At the end of its travel a heavy gripper bar runs onto two shock absorbers under a fixed plate. This block holds them.

- **Datum:** on the plate's underside, over the bar's centre line and 30 mm in from the plate's front edge; x points toward the oncoming stop, z up.
- **Plate:** four M10 screws from above at x = ±20, y = ±11, and a 12 mm pin at the centre.
- **Bar:** its rail, 34 mm wide, passes underneath on the centre line, with its top at z = −17. The bar's own top is at z = −44.
- **Absorbers:** M25 × 1.5, 100 mm long. Their noses end at x = 30, where the block itself must be the dead stop. They meet a lug 100 mm wide that stands 39 mm above the bar.
- **Behind:** a guide block begins at x = −80.
- **Load:** 500 J over 25 mm, so 20 kN.
- **Number:** 24 a year.

The rail runs through the middle of the space, so the block straddles it: 118 mm wide and 42 high, with a notch of 38 × 27 mm. That leaves 2 mm to the rail on each side and above it, and 2 mm to the bar.

The absorbers stand at y = ±36, the same distance from the centre line, so that the bar is stopped straight. Between each thread and the notch 4.5 mm of steel remains. The threads run the full 60 mm length.

Over the notch a 15 mm bridge takes the M10 threads and the pin. The pin alone would see 20 kN / 113 mm² = 177 MPa. The force acts 21 mm below the joint and tips the block, which pulls on the two front screws with about 4 kN each.

S355 flat bar, 120 × 50 mm, is sawn off with an allowance and milled to 118 × 42 × 60 mm, and the notch is milled. The front face is the dead stop, so it is milled too and stays plain.

CAD program (OpenSCAD, mm):

```openscad
// Absorber holder. Straddles the bar's rail under the plate

$fn = 96;
eps = 0.01;

STOP_PIN_D = 12;
LEAD_IN = 1;
LUG_H = 42;
ABSORBER_D = 25;
ABSORBER_Y = [-36, 36];
HOLDER_SIZE = [60, 118];
HOLDER_NOTCH = 38;
HOLDER_BRIDGE = 15;
HOLDER_SCREWS = [40, 22];

length = HOLDER_SIZE[0];

module drill(d, depth) {
    translate([0, 0, -depth - eps])
        cylinder(d = d, h = depth + 2 * eps);
}

// An H7 bore with a lead-in.
module seat(d, depth) {
    rotate_extrude()
        polygon([
            [0, eps],
            [d / 2 + LEAD_IN + eps, eps],
            [d / 2, -LEAD_IN],
            [d / 2, -depth - eps],
            [0, -depth - eps]
        ]);
}

difference() {
    translate([-length / 2, -HOLDER_SIZE[1] / 2, -LUG_H])
        cube([length, HOLDER_SIZE[1], LUG_H]);

    translate([-length / 2 - eps, -HOLDER_NOTCH / 2, -LUG_H - eps])
        cube([length + 2 * eps, HOLDER_NOTCH, LUG_H - HOLDER_BRIDGE + eps]);

    for (x = [-1, 1] * HOLDER_SCREWS[0] / 2, y = [-1, 1] * HOLDER_SCREWS[1] / 2)
        translate([x, y, 0])
            drill(10, HOLDER_BRIDGE);

    seat(STOP_PIN_D, HOLDER_BRIDGE);

    for (y = ABSORBER_Y)
        translate([length / 2, y, -LUG_H / 2])
            rotate([0, 90, 0])
                drill(ABSORBER_D, length);
}
```
